Leftover concrete leaves a pump's hopper through a 200 mm hole in its floor, and a door must shut that hole from below. From the door's pivot, with y toward the hole, the hole's centre is at y = 160 and its flat seat is 250 mm across. The pivot is a shoulder screw, 20 mm in diameter with a 16.2 mm long shoulder. An M16 clamping screw sits at y = 320; it should only be loosened, not removed. The door swings a quarter turn toward +x, until its edge meets a 12 mm dowel at (11.8, −49.2). Above it stands 0.8 m of wet concrete. Yearly need: 25.

The concrete presses with about 0.8 m × 2,400 × 9.81 = 19 kPa, or 0.6 kN on the hole, so strength is no issue. The pivot sets the thickness: 16 mm plate under a 16.2 mm shoulder has 0.2 mm of play, but only at its nominal size. Rolled plate may be up to 1 mm thicker, and paint adds about 0.1 mm a face, so the screw's head can jam a plain plate. After painting, the underside (z = 0 in the program) is therefore spot-faced 34 mm wide round the pivot hole, until at most 15.8 mm is left there, paint included. That gives at least 0.4 mm of play. The hole itself is plugged while the door is painted, as paint would take about 0.2 mm of its 0.3 mm play. The bare steel is greased.

The door is one flat S355 profile, laser cut and painted. A 250 mm disc covers the seat and tapers to a 25 mm radius round the pivot. Its straight flank is what meets the dowel. At 320 mm radius, a 17.5 mm slot curves about the pivot and runs out through the −x edge. With the screw loosened, the door swings off it like a hook. A 16.3 mm slot would be too tight for that: paint takes about 0.2 mm of its 0.3 mm play, and the rest is too little for cut and tapped holes 320 mm apart. At 17.5 mm, the usual clearance for M16, about 1.3 mm is left after painting. The plate continues to y = 425, which leaves metal outside the slot and gives a grip.

The part in CadQuery (millimetres):

```python
"""Dump door. Swivels on a shoulder screw and hooks under a bolt, which clamps it."""

import math
import cadquery as cq


def sin(degrees):
    return math.sin(math.radians(degrees))


def cos(degrees):
    return math.cos(math.radians(degrees))


LASER_PLAY = 0.3
DUMP_D = 200
DUMP_LAND = 25
DUMP_ARM = 160
DUMP_EAR = 25
DUMP_DOOR_T = 16
DUMP_PIVOT = (20, 16.2, 22)  # ISO 7379: shoulder, its length, and the M16 thread's
PIVOT_FACE = (34, 15.8)  # spot-faced after painting: its width, and the most that is left of the plate, paint included
CLEAR = {16: 17.5}  # ISO 273 clearance hole


def lug(*circles):
    """The outline that a belt takes round the circles (u, v, radius), listed anticlockwise; radius 0 is a corner."""
    runs = []
    for (u0, v0, r0), (u1, v1, r1) in zip(circles, circles[1:] + circles[:1]):
        out = math.degrees(math.atan2(v1 - v0, u1 - u0) - math.acos((r0 - r1) / math.hypot(u1 - u0, v1 - v0)))
        runs.append((out, (u0 + r0 * cos(out), v0 + r0 * sin(out)), (u1 + r1 * cos(out), v1 + r1 * sin(out))))
    s = cq.Workplane("XY").moveTo(*runs[-1][2])
    for (u, v, r), before, (out, start, end) in zip(circles, runs[-1:] + runs, runs):
        if r:
            middle = before[0] + (out - before[0]) % 360 / 2
            s = s.threePointArc((u + r * cos(middle), v + r * sin(middle)), start)
        s = s.lineTo(*end)
    return s.close()


def slot_arc(radius, start, size, width):
    """A round-ended slot along an arc about the origin."""
    r, end, middle = width / 2, start + size, start + size / 2
    inner, outer = radius - r, radius + r
    return (
        cq.Workplane("XY")
        .moveTo(inner * cos(start), inner * sin(start))
        .threePointArc((inner * cos(middle), inner * sin(middle)), (inner * cos(end), inner * sin(end)))
        .threePointArc(
            (radius * cos(end) - r * sin(end), radius * sin(end) + r * cos(end)),
            (outer * cos(end), outer * sin(end)),
        )
        .threePointArc((outer * cos(middle), outer * sin(middle)), (outer * cos(start), outer * sin(start)))
        .threePointArc(
            (radius * cos(start) + r * sin(start), radius * sin(start) - r * cos(start)),
            (inner * cos(start), inner * sin(start)),
        )
        .close()
    )


lid = (0, DUMP_ARM, DUMP_D / 2 + DUMP_LAND)
pivot = cq.Workplane("XY").circle((DUMP_PIVOT[0] + LASER_PLAY) / 2).extrude(DUMP_DOOR_T, both=True)
pivot_face = cq.Workplane("XY").circle(PIVOT_FACE[0] / 2).extrude(DUMP_DOOR_T - PIVOT_FACE[1])  # under the screw's head
hook = slot_arc(2 * DUMP_ARM, 90, 20, CLEAR[16]).extrude(DUMP_DOOR_T, both=True)

result = (
    lug((0, 0, DUMP_EAR), lid, (0, 2.5 * DUMP_ARM, DUMP_EAR), lid)
    .extrude(DUMP_DOOR_T)
    .cut(pivot)
    .cut(pivot_face)
    .cut(hook)
)
```
